Under a robot's cast base is a round opening through which the reducer screws and the cable tube of its first joint are fitted, and a removable cover must close it and anchor the harness. The recess is Ø252 mm and 9 mm deep, with four M5 threads on Ø234 at 45° to the axes, and the base then stands on a flat plate, so nothing may stand out of the recess. Inside, two cable-tie brackets of 2 mm sheet each take two M4 × 8 screws, at x = ±34 mm, y = 56 and 68 mm from the centre, with only the harness's pull on them; 400 are needed a year.

A flat disc does the whole job, so it is laser cut from S235 sheet, Ø250, with 1 mm of play all round.

The brackets settle the thickness. Their screws need a thread in the lid itself, since a nut below would be out of reach once the base stands on its plate. In 4 mm an M4 has nearly six turns, enough for a cable's pull; 2 mm sheet would leave fewer than three. The screws come out 2 mm below, inside the recess.

With 4 mm of sheet and 2.75 mm of button head, the fixing screws end 6.75 mm deep in a 9 mm recess, so the base stands on its own feet. Four 5.5 mm holes and four M4 threads are all the features. Zinc plating keeps off rust.

The model, in CadQuery:

```python
"""Bottom lid, drawn upside down: z = 0 is its upper face, which bears on the base and carries the brackets, and +Z points down."""

import cadquery as cq

CLEARANCE = {5: 5.5}
BRACKET_SPOTS = [(12, -6), (12, 6)]
BOTTOM_LID, PLATE_SHEET = 250, 4

BASE_BRACKETS = [(side * (22 + x), 62 + y) for side in (-1, 1) for x, y in BRACKET_SPOTS]

result = (
    cq.Workplane("XY")
    .circle(BOTTOM_LID / 2)
    .extrude(PLATE_SHEET)
    .faces(">Z")
    .workplane(origin=(0, 0, PLATE_SHEET))
    .polarArray(234 / 2, 45, 360, 4)
    .hole(CLEARANCE[5])
    .faces(">Z")
    .workplane(origin=(0, 0, PLATE_SHEET))
    .pushPoints(BASE_BRACKETS)
    .hole(4)
)
```
